A pinion shaft in a gantry's lifting drive runs in two bearings. The one beside the pinion sits in a housing wall and takes the thrust. Design the support for the other one.

- It stands on a flat steel plate, 20 mm thick, that can be drilled and reached from below. The shaft's axis is 102 mm above the plate.
- The bearing is a flanged unit for a 35 mm shaft, 117 mm square, with four M12 bolts on a 92 mm square. Its turning inner ring is 46 mm across and ends 1.5 mm from the mounting face.
- The shaft passes right through the support.
- Worst load: 3 kN across the shaft, mostly upward, away from the plate.
- The support must line up with the other bearing, whose place varies by a few tenths of a millimetre.
- A cover leaves 200 mm of height above the plate.
- Make 40 a year.

The bearing needs a square, flat face at a set height, so I use an upright block of S235, 120 mm wide, 164 mm high and 20 mm thick. It is a little larger than the bearing's flange. It is milled all over, so that its foot and the bearing's flange both lie flat. A small error of squareness between them does not skew the shaft, as the bearing's insert swivels in its housing.

The four bolts go into M12 threads in the block, so no nuts have to be held behind it. The 52 mm bore clears the shaft and stays wider than the 46 mm turning ring.

Two M10 screws come up through the plate into the foot, 70 mm apart and 15 mm deep. The bearing sits in front of the block, so the load pries at the foot: 3 kN × 40 mm / 10 mm, or 6 kN for each screw. With these and the bearing's bolts loose, the bearing can shift until the shaft turns freely. Nickel plating protects the machined faces.

The model, in CadQuery:

```python
"""Bearing stand. z = 0 is the underside of the 20 mm plate, so the foot is at z = 20 and the shaft's axis at z = 122; the bearing sits on the face at x = 0."""

import cadquery as cq

PITCH = {4: 0.7, 5: 0.8, 6: 1, 8: 1.25, 10: 1.5, 12: 1.75, 16: 2, 20: 2.5}
TAP_DRILL = {4: 3.3, 5: 4.2, 6: 5, 8: 6.8, 10: 8.5, 12: 10.2, 16: 14, 20: 17.5}
PLATE_T = 20
SHAFT_Z = 122
BEARING_BOLTS = 92
STAND_W = 120
STAND_TOP = 184
STAND_BORE = 52
STAND_HOLES = [(0, -35), (0, 35)]


def tapped_blind(work, m, depth):
    """Thread at its nominal diameter, with the tap drill three pitches deeper."""
    return work.cboreHole(TAP_DRILL[m], m, depth, depth + 3 * PITCH[m])


stand = (
    cq.Workplane("YZ", origin=(0, 0, (STAND_TOP + PLATE_T) / 2))
    .box(STAND_W, STAND_TOP - PLATE_T, PLATE_T, centered=(True, True, False))
    .edges("|X")
    .fillet(2)
)
stand = (
    stand.faces("<X")
    .workplane(origin=(0, 0, SHAFT_Z))
    .hole(STAND_BORE)
    .rarray(BEARING_BOLTS, BEARING_BOLTS, 2, 2)
    .hole(12)  # UCF207
)
stand = tapped_blind(
    stand.faces("<Z").workplane(origin=(PLATE_T / 2, 0, PLATE_T)).pushPoints(STAND_HOLES),
    10,
    20,
)

result = stand
```
